The spray boom of a drone folds sideways through 90 degrees, and this is the moving half of its hinge. The fixed half is a clevis 22 mm high with an 11 mm gap. Its floor lies 22.53 mm inboard of an upright 8 mm bolt, and its ears are rounded outboard and reach 10 mm from the bolt there and to each side; farther inboard, ears and floor reach 23 mm to the side away from the fold. A locking pin of 5 mm drops from the upper ear, 17 mm inboard and 17 mm to the side away from the fold, and enters up to 4.4 mm. A rubber washer, 16 mm across and 1.6 mm thick, must be squeezed by an eighth under the upper ear to give friction; the bolt's M6 nut, on top of that ear, can draw the ears together. Outboard, the part carries a 20 x 1 mm tube with a nozzle 499 mm from the bolt, where a snag may pull with 30 N. Both ends of travel need firm stops. Make 600 a year.

A snag of 30 N makes 15 N m about the bolt, and the lock, 24 mm away, holds it with about 620 N. On a 5 mm pin 4.4 mm deep that is 28 MPa, which 6061 carries easily, so I mill the piece from that and anodise it.

A tongue 10.8 mm thick turns in the 11 mm gap. The washer lies in a seat 1.3 mm deep and pushes the tongue down onto the lower ear, so all 0.2 mm of play is above: at first it is 1.5 mm high, squeezed by only a sixteenth. The nut must then draw the ears 0.1 mm together, which brings it to 1.4 mm; the ears, 5.5 mm thick, bend that far under less than 500 N, which an M6 nut gives easily. The tongue's tail ends flat, 22.5 mm from the bolt, and meets the clevis floor when the boom is straight. It also holds the 5.1 mm lock hole, with a countersink to lead the pin in. A web across the full 22 mm height, 10.03 mm from the bolt, meets the ears at 90 degrees.

The tube slides over a 17.9 mm spigot, 25 mm long and bored 9 mm, with an M3 cross thread for a screw from each side.

CAD program (build123d, mm):

```python
"""Boom knuckle."""

import math
from build123d import *

def sin(degrees):
    return math.sin(math.radians(degrees))


def cos(degrees):
    return math.cos(math.radians(degrees))


def polar(radius, angle, across=0):
    """The point at radius along the direction angle, moved to the left by across."""
    return radius * cos(angle) - across * sin(angle), radius * sin(angle) + across * cos(angle)


LEAD_IN = 0.5
SEAT_PLAY = 0.1
BOOM_D = 20
BOOM_WALL = 1
ROOT_W = 20
ROOT_H = 22
TONGUE_T = 10.8
STOP_PLAY = 0.03
BOOM_WASHER_SEAT = (17.5, 1.3)
LOCK_R, LOCK_ANGLE, LOCK_HOLE = 24, 225, 5.1  # from the bolt: the locking pin in the upper ear drops into the tongue's tail
LOCK_AT = polar(LOCK_R, LOCK_ANGLE)
TAIL_REACH = 22.5
KNUCKLE_END, SPIGOT_L, SPIGOT_BORE, SPIGOT_SCREW = 14, 25, 9, 19
KNUCKLE_WEB = ROOT_W / 2 + STOP_PLAY  # meets the ears' side when the boom is folded
KNUCKLE_PLAN = [(-TAIL_REACH, -12, 5), (-TAIL_REACH, -TAIL_REACH, 5), (-12, -TAIL_REACH, 5), (0.5, -ROOT_W / 2, 5.5), (KNUCKLE_END, -ROOT_W / 2), (KNUCKLE_END, ROOT_W / 2), (-6, ROOT_W / 2, 10)]
SPIGOT_D = BOOM_D - 2 * BOOM_WALL - SEAT_PLAY
BOLT_D = 8


def outline(corners):
    """A flat shape from corners (x, y) or (x, y, radius)."""
    with BuildSketch() as shape:
        Polygon(*[corner[:2] for corner in corners], align=None)
        for x, y, *radius in corners:
            if radius:
                fillet(shape.vertices().sort_by_distance((x, y, 0))[0], radius[0])
    return shape.sketch


with BuildPart() as knuckle:
    extrude(outline(KNUCKLE_PLAN), amount=TONGUE_T / 2, both=True)
    with Locations((KNUCKLE_WEB, 0, 0)):
        Box(KNUCKLE_END - KNUCKLE_WEB, ROOT_W, ROOT_H, align=(Align.MIN, Align.CENTER, Align.CENTER))
    with Locations((0, 0, TONGUE_T / 2)):
        CounterBoreHole(BOLT_D / 2, BOOM_WASHER_SEAT[0] / 2, BOOM_WASHER_SEAT[1])
    with Locations((*LOCK_AT, TONGUE_T / 2)):
        CounterSinkHole(LOCK_HOLE / 2, LOCK_HOLE / 2 + 0.3, counter_sink_angle=90)
    with BuildSketch(Plane.YZ.offset(KNUCKLE_END)):
        Circle(SPIGOT_D / 2)
        Circle(SPIGOT_BORE / 2, mode=Mode.SUBTRACT)
    extrude(amount=SPIGOT_L)
    chamfer(knuckle.faces().sort_by(Axis.X)[-1].outer_wire().edges(), LEAD_IN)
    with Locations(Plane.XZ):
        with Locations((SPIGOT_SCREW, 0)):
            Hole(1.5)

result = knuckle.part
```
